In a motor starter, relays on a circuit board must be connected to copper bars behind it. This part carries the current between the two and spaces the board.

- The bar is 2 mm thick and has a 5.5 mm hole over an M5 threaded terminal, 11 mm deep.
- The board is 1.6 mm thick, with its back face 10 mm in front of the bar and a 10.2 mm hole on the same axis.
- An M5 x 25 screw with a conical washer, 11 mm across and 1.2 mm thick, clamps from the front with about 3 kN.
- The clamp load must not pass through the board, which creeps.
- Current: 18 A continuous, passed to copper on the board.
- 120,000 a year.

The screw has to squeeze metal from washer to bar, so the post is a copper sleeve that runs right through the board. At 120,000 a year it is cold headed from a slug, pierced and tinned for soldering.

The shank is 10 mm across and 11.6 mm long: 10 mm of spacing plus the board. A collar, 12 mm across and 2 mm thick, rests on the board's front face. It sets the height, and the solder joint is made under it. A plain sleeve could slip through the hole before soldering. The collar also gives the 11 mm washer a full seat.

With a 5.5 mm bore, the shank has 55 mm² of copper. That is 0.33 A/mm² at 18 A, and 55 MPa under the 3 kN clamp load. The screw is left with 8.2 mm in the terminal's thread, clear of its bottom.

The model, in CadQuery:

```python
"""Contact post. Soldered through the power board under its collar, so that the screw clamps metal only."""

import cadquery as cq

BOARD_T = 1.6
POST_D, POST_BORE, POST_H, COLLAR_D, COLLAR_T = 10, 5.5, 10, 12, 2  # 8 of air stay between the bars and the board's pins

shank = POST_H + BOARD_T
post = (
    cq.Workplane("XY")
    .circle(POST_D / 2)
    .extrude(shank)
    .faces(">Z")
    .workplane()
    .circle(COLLAR_D / 2)
    .extrude(COLLAR_T)
    .faces(">Z")
    .workplane()
    .hole(POST_BORE)
)

result = post
```
